Inside a compressor's intake valve a disc moves up and down. Up, it shuts against a lid and holds back 16 bar when the machine stops. Down, it shuts off the suction. Datum: the lid's lower face, z up, mm.

- Lid: throat 44 diameter
- Chamber: bore 76
- Lower seat: face at z −20, port 38
- Guide rod from below: diameter 7.92, its end at z −14 when lowered; it rises 8 to lift the disc off the lower seat, and must not hold it off when lowered
- Return spring: inside 11.9, outside 13.5, standing on a floor at z −54; 48 long when the disc is up
- Rubber ring, bonded in afterwards: mean diameter 49, 3 wide, 2 deep in the disc, with a bead 0.4 proud of the disc's face, sealing on the lid

Air must pass round the rim. Oil mist, up to 95 °C. Annual quantity: 600.

A light disc follows the air quickly, so I turn it in one piece from 6061-T6.

The faces are 20 mm apart. The middle land is 6 mm thick, which gives 14 mm of travel, and its 41 mm diameter covers the 38 mm port. The rim is 4 mm thick and 72 mm across, which leaves 2 mm all round for air. Taken as a plain 4 mm plate over the throat, it sees 1.24 × 1.6 × 22² / 4² = 60 MPa.

A stem of 11 mm fits inside the spring and reaches to z −32. Its blind bore, 8.1 mm wide and 33 mm deep, keeps 18 mm on the rod when the disc is up. With both lowered, 1 mm remains over the rod's end, so the disc can seat. The bore ends just above the sealing face; a 16 mm crown closes it. A 3 × 2 mm groove holds the rubber.

The model, in OpenSCAD:

```openscad
// Intake disc. Its origin is the face that shuts on the lid.

$fn = 144;

INTAKE_BORE = 76;
DISC_STROKE = 14;
DISC_T = 6;
DISC_D = INTAKE_BORE - 4;  // the air that squeezes past the rim pulls the disc down with 8 N
DISC_RIM = 4;
DISC_LAND = 41;
ROD_GAP = 1;
STEM_D = 8;
DISC_SEAL = 49;
SEAT_GROOVE = [3, 2];  // width, depth
eps = 0.01;

// Profiles of [radius, height]
DISC_STEM = [
    [4.8, -32], [5.5, -30], [5.5, -DISC_T],
    [DISC_LAND / 2, -DISC_T], [DISC_LAND / 2 + 2, -DISC_RIM],
    [DISC_D / 2 - 0.5, -DISC_RIM], [DISC_D / 2, 0.5 - DISC_RIM], [DISC_D / 2, 0]
];
DISC_CROWN = [[8, 0], [8, 10], [6, 12]];
DISC_GUIDE_D = STEM_D + 0.1;
DISC_GUIDE_DEPTH = 18 + DISC_STROKE + ROD_GAP;

// The groove of a rubber seat in the face at z = 0, with the metal below it.
module seat_groove(d) {
    wide = SEAT_GROOVE[0];
    deep = SEAT_GROOVE[1];
    rotate_extrude()
        translate([(d - wide) / 2, -deep])
            square([wide, deep + eps]);
}

difference() {
    rotate_extrude()
        polygon(concat([[0, DISC_STEM[0][1]]], DISC_STEM, DISC_CROWN, [[0, DISC_CROWN[2][1]]]));

    // blind guide bore, open at the foot of the stem
    translate([0, 0, DISC_STEM[0][1] - eps])
        cylinder(d = DISC_GUIDE_D, h = DISC_GUIDE_DEPTH + eps);

    seat_groove(DISC_SEAL);
}
```
